The skirt is the lowest band of a warehouse robot's body, round one end from wheel to wheel. Front and rear are alike here, and one design must serve both.

Datum: the floor under the robot's centre; x toward the end, y to the sides.
- Band from 20 to 70 mm above the floor; covers begin above it.
- Outer line: y = 326.5 at the middle, 323 at x = 355, a straight corner to (445, 238), then a bow to x = 473. Both ends of the straight corner are rounded to 24 mm.
- It meets a wheel arch of 108 mm radius round an axle 90 mm up, with an even seam of about 0.4 mm.
- Chassis pads 52 mm up have M4 threads at (142, ±304), (418, ±240) and (448, ±95).
- Chassis lugs for the covers' screws stand inside the side walls, from 20 to 92 mm up and up to 18 mm wide. Their faces are at y = ±318.7 at x = 120, and at y = ±320.3 at x = 262.
- Lamps 12 mm high sit in the top edge along both corners.
- A bumper strip is stuck on outside; its 4 mm lead enters at y = 150, 54 mm up.

It gets knocked and splashed. 2,000 a year.

A part 650 mm wide in moulded ABS won't match drilled holes exactly. I reckon with about 0.2%, which is 1.2 mm either way between the two side screws. Round 4.5 mm holes would give only 0.5 mm between them.

So all six holes are slots of 4.5 x 6 mm that point at (142, 0), midway between the side screws. The screws then let the skirt be large or small and still sit centred. The side slots run across the robot, so their flanks hold the skirt lengthwise to 0.25 mm and keep the seam at the arch.

The side walls need that room too. A plain wall passes the chassis lugs at x = 262 with only about 0.1 mm to spare, and a skirt 0.2% small comes in 0.6 mm a side, so the lugs would bow it outward. So the wall has a groove inside at each of these two lugs, 1 mm deep, 22 mm wide and open at top and bottom, and a small skirt still clears them by about 0.5 mm. That leaves 1.7 mm of wall at the foot, with the lug close behind it. The skirt reaches in under the wheel arch, so it slides on from the end, and the walls of a small one spring out by 0.4 mm until the grooves reach the lugs.

The wall is 3.5 mm, on tabs 3 mm thick that rest on the pads. The mould parts at the tabs' top face, 55 mm up, and both faces of the wall taper 0.6° up and down from there, which leaves 3.2 mm at the top edge and 2.8 mm at the foot. The grooves taper with it, so a plain two-part tool opens vertically.

The top edge is notched 12 mm deep at the corners for the lamps. The 6 mm lead hole would need a side core, so it is drilled afterwards.

The model, in CadQuery:

```python
"""Skirt."""

from math import atan2, cos, degrees, radians, sin, sqrt, tan
import cadquery as cq

HALF_WIDTH, HALF_LENGTH = 326.5, 473
SIDE_CORNER, END_CORNER = (355, 323), (445, 238)
CORNER_R = 24
CLEARANCE = 20
WAIST_Z = 70
WALL, COVER_GAP = 3.5, 10
MOULD_DRAFT = 0.6
ARCH_R = 108
ARCH_PLAY = 0.4
LENS_H, LENS_CORNER = 12, (338, 228)
SKIRT_TAB_T, SKIRT_SLOT_L, SKIRT_SCREWS = 3, 6, ((142, 304), (418, 240), (448, 95))
LUG_GROOVE_X, LUG_GROOVE_Y, LUG_GROOVE_W, LUG_GROOVE_R = 262, 321.4, 22, 1.5  # the floor, at y, stands 1.1 mm off the chassis lug
EDGE_LEAD = (150, 54)
EDGE_LEAD_D = 6
AXLE_Z = 90
RIM_Z = 52
SOCKET_X = 436
PASS = {3: 3.4, 4: 4.5, 5: 5.5, 6: 6.6, 8: 9, 10: 11, 12: 12.5}


def slope(angle):
    return tan(radians(angle))


def polar(r, angle, centre=(0, 0)):
    return (centre[0] + r * cos(radians(angle)), centre[1] + r * sin(radians(angle)))


def heading(a, b):
    return degrees(atan2(b[1] - a[1], b[0] - a[0]))


SIDE_ANGLE = heading((0, HALF_WIDTH), SIDE_CORNER)
FACET_ANGLE = heading(SIDE_CORNER, END_CORNER)
ARCH_GAP_R = ARCH_R + ARCH_PLAY
SKIRT_PARTING = RIM_Z + SKIRT_TAB_T
SKIRT_DATUM = (SKIRT_SCREWS[0][0], 0)  # all slots point here, so a large or small skirt stays centred and keeps its seams at the arches


def side_centre():
    """The centre of the rounding between the side and the facet."""
    half_turn = (SIDE_ANGLE - FACET_ANGLE) / 2
    return polar(-CORNER_R / cos(radians(half_turn)), (SIDE_ANGLE + FACET_ANGLE) / 2 + 90, SIDE_CORNER)


def end_centre():
    """The centre of the rounding between the facet and the bowed end, and the direction in which it meets the end."""
    bow = HALF_LENGTH - END_CORNER[0]
    end_r = (bow**2 + END_CORNER[1] ** 2) / (2 * bow)
    end_x = HALF_LENGTH - end_r
    x, y = polar(-CORNER_R, FACET_ANGLE + 90, END_CORNER)
    along = (x - end_x) * cos(radians(FACET_ANGLE)) + y * sin(radians(FACET_ANGLE))
    shift = sqrt(along**2 - (x - end_x) ** 2 - y**2 + (end_r - CORNER_R) ** 2) - along
    centre = polar(shift, FACET_ANGLE, (x, y))
    return centre, heading((end_x, 0), centre)


def plan(inset, z):
    """The outline of the body's front half seen from above, set in by inset."""
    r = CORNER_R - inset
    side, (end, end_out) = side_centre(), end_centre()
    side_out, facet_out = SIDE_ANGLE + 90, FACET_ANGLE + 90
    seam_y = HALF_WIDTH + COVER_GAP * slope(SIDE_ANGLE) - inset / cos(radians(SIDE_ANGLE))

    a, b, c = [polar(r, t, side) for t in (side_out, (side_out + facet_out) / 2, facet_out)]
    d, e, f = [polar(r, t, end) for t in (facet_out, (facet_out + end_out) / 2, end_out)]
    am, bm, cm, dm, em, fm = [(x, -y) for x, y in (a, b, c, d, e, f)]
    return (
        cq.Workplane("XY", origin=(0, 0, z))
        .moveTo(COVER_GAP, seam_y)
        .lineTo(*a)
        .threePointArc(b, c)
        .lineTo(*d)
        .threePointArc(e, f)
        .threePointArc((HALF_LENGTH - inset, 0), fm)
        .threePointArc(em, dm)
        .lineTo(*cm)
        .threePointArc(bm, am)
        .lineTo(COVER_GAP, -seam_y)
        .close()
        .val()
    )


def wall_form(parting, low, high, inset=0.0, way=1):
    return cq.Solid.makeLoft(
        [plan(inset + way * abs(z - parting) * slope(MOULD_DRAFT), z) for z in (low, parting, high)], True
    )


def wall_band(parting, low, high):
    """The body's wall between two heights, drafted both ways from the parting."""
    return cq.Workplane(obj=wall_form(parting, low, high)).cut(
        cq.Workplane(obj=wall_form(parting, low, high, WALL, -1))
    )


def lug_room(z):
    """The room for both chassis lugs at that height, right across the robot; it widens up and down from the parting."""
    grow = abs(z - SKIRT_PARTING) * slope(MOULD_DRAFT)
    half, y = LUG_GROOVE_W / 2 + grow, LUG_GROOVE_Y + grow
    return (
        cq.Sketch()
        .rect(2 * half, 2 * y)
        .vertices()
        .fillet(LUG_GROOVE_R + grow)
        .moved(cq.Location(cq.Vector(LUG_GROOVE_X, 0, z)))
    )


def skirt_tabs():
    tabs = cq.Workplane("XY", origin=(0, 0, RIM_Z))
    for screw, out in zip(SKIRT_SCREWS, (90, FACET_ANGLE + 90, 0)):
        tabs = (
            tabs.moveTo(*polar(15, out, screw))
            .slot2D(30 + 16, 16, out)
            .moveTo(*screw)
            .slot2D(SKIRT_SLOT_L, PASS[4], heading(SKIRT_DATUM, screw))
        )
    inside = cq.Workplane(obj=plan(WALL / 2, RIM_Z)).toPending().extrude(SKIRT_TAB_T)
    return tabs.extrude(SKIRT_TAB_T).mirror("XZ", union=True).intersect(inside)


def skirt_moulding():
    lugs = (
        cq.Workplane("XY")
        .placeSketch(*[lug_room(z) for z in (CLEARANCE - 1, SKIRT_PARTING, WAIST_Z + 1)])
        .loft(ruled=True)
    )
    arch = cq.Workplane("XZ").center(0, AXLE_Z).circle(ARCH_GAP_R).extrude(HALF_LENGTH, both=True)

    x, y = LENS_CORNER[0] - 0.3, LENS_CORNER[1] - 0.3
    notches = (
        cq.Workplane(cq.Plane(origin=(0, 0, WAIST_Z + 1), xDir=(1, 0, 0), normal=(0, 0, -1)))
        .pushPoints([((x + HALF_LENGTH) / 2, s * (y + HALF_LENGTH) / 2) for s in (-1, 1)])
        .rect(HALF_LENGTH - x, HALF_LENGTH - y)
        .extrude(LENS_H + 1, taper=MOULD_DRAFT)
    )
    return (
        wall_band(SKIRT_PARTING, CLEARANCE, WAIST_Z)
        .cut(lugs)  # lets a small skirt pass the lugs
        .cut(arch)
        .cut(notches)
        .union(skirt_tabs())
    )


edge_lead = (
    cq.Workplane("YZ", origin=(SOCKET_X, 0, 0))
    .center(*EDGE_LEAD)
    .circle(EDGE_LEAD_D / 2)
    .extrude(HALF_LENGTH - SOCKET_X)
)

result = skirt_moulding().cut(edge_lead)
```
